Background: a free-running roller catches a small robot when it leans back. This part carries the roller between two side plates.

- Roller: plain nylon bore 10.2 mm, 38 mm wide. It turns on this part, without lubrication, for a few seconds at a time.
- Side plates: 10 mm thick plastic, inner faces 40 mm apart, each with a 5.5 mm hole on the roller's axis.
- The plates must be held at their distance, and the roller must stay free when everything is tight.
- Load: 500 N across the axis, spread over the roller's width.
- Damp floors and dust; it should not rust.
- Must come apart with hand tools to change the roller.
- 20 a year.

A 10 mm drawn bar of 303 stainless fits the 10.2 mm bore as it comes, with 0.2 mm of play, and doesn't rust. Only its ends need work: they are faced to 40 mm, chamfered 0.5 mm and tapped M5, 11 mm deep.

The screws pull both side plates against the end faces, so the axle is also their spacer. The 38 mm roller keeps 2 mm of end play however tight the screws are.

With 500 N spread over the roller's 38 mm, the bending moment is at most 250 x (20 - 9.5) = 2,625 Nmm. On a solid 10 mm section that is 27 MPa, far below the steel's yield. One long bolt through the roller would save the threads, but tightening it would squeeze the plates onto the roller.

The model, in FreeCAD:

```python
"""Tail axle."""

from math import radians, tan

import FreeCAD as App
import Part
from FreeCAD import Vector

SKID_X = 25
SKID_T = 10
TAIL_AXLE_D = 10
Z = Vector(0, 0, 1)
SIDES = (-1, 1)
TAP_DRILL = {2: 1.6, 2.5: 2.05, 3: 2.5, 4: 3.3, 5: 4.2, 6: 5, 10: 9}
THREAD_PITCH = {2: 0.4, 2.5: 0.45, 3: 0.5, 4: 0.7, 5: 0.8, 6: 1, 10: 1}


def tapped(at, along, m, deep):
    """A metric thread: blind and so deep."""
    return {"at": Vector(at), "along": Vector(along), "d": TAP_DRILL[m], "tap": m, "deep": deep, "drilled": deep + 3 * THREAD_PITCH[m]}


def drill(shape, holes):
    """Cuts a table of holes into the part that is being built."""
    tools = []
    for h in holes:
        along = h["along"]
        start = h["at"] - along
        r = h["d"] / 2
        tools += [
            Part.makeCylinder(h["tap"] / 2, h["deep"] + 1, start, along),
            Part.makeCylinder(r, h["drilled"] + 1, start, along),
            Part.makeCone(r, 0, r / tan(radians(59)), h["at"] + along * h["drilled"], along),
        ]
    for tool in tools:
        shape = shape.cut(tool)
    return shape.removeSplitter()


TAIL_AXLE_L = 2 * SKID_X - SKID_T
TAIL_AXLE_HOLES = [tapped((0, 0, s * TAIL_AXLE_L / 2), Z * -s, 5, 11) for s in SIDES]
d = TAIL_AXLE_D
length = TAIL_AXLE_L
holes = TAIL_AXLE_HOLES

part = Part.makeCylinder(d / 2, length, Vector(0, 0, -length / 2))
part = part.makeChamfer(0.5, [e for e in part.Edges if isinstance(e.Curve, Part.Circle)])
part = drill(part, holes)

result = part
Part.show(result)
```
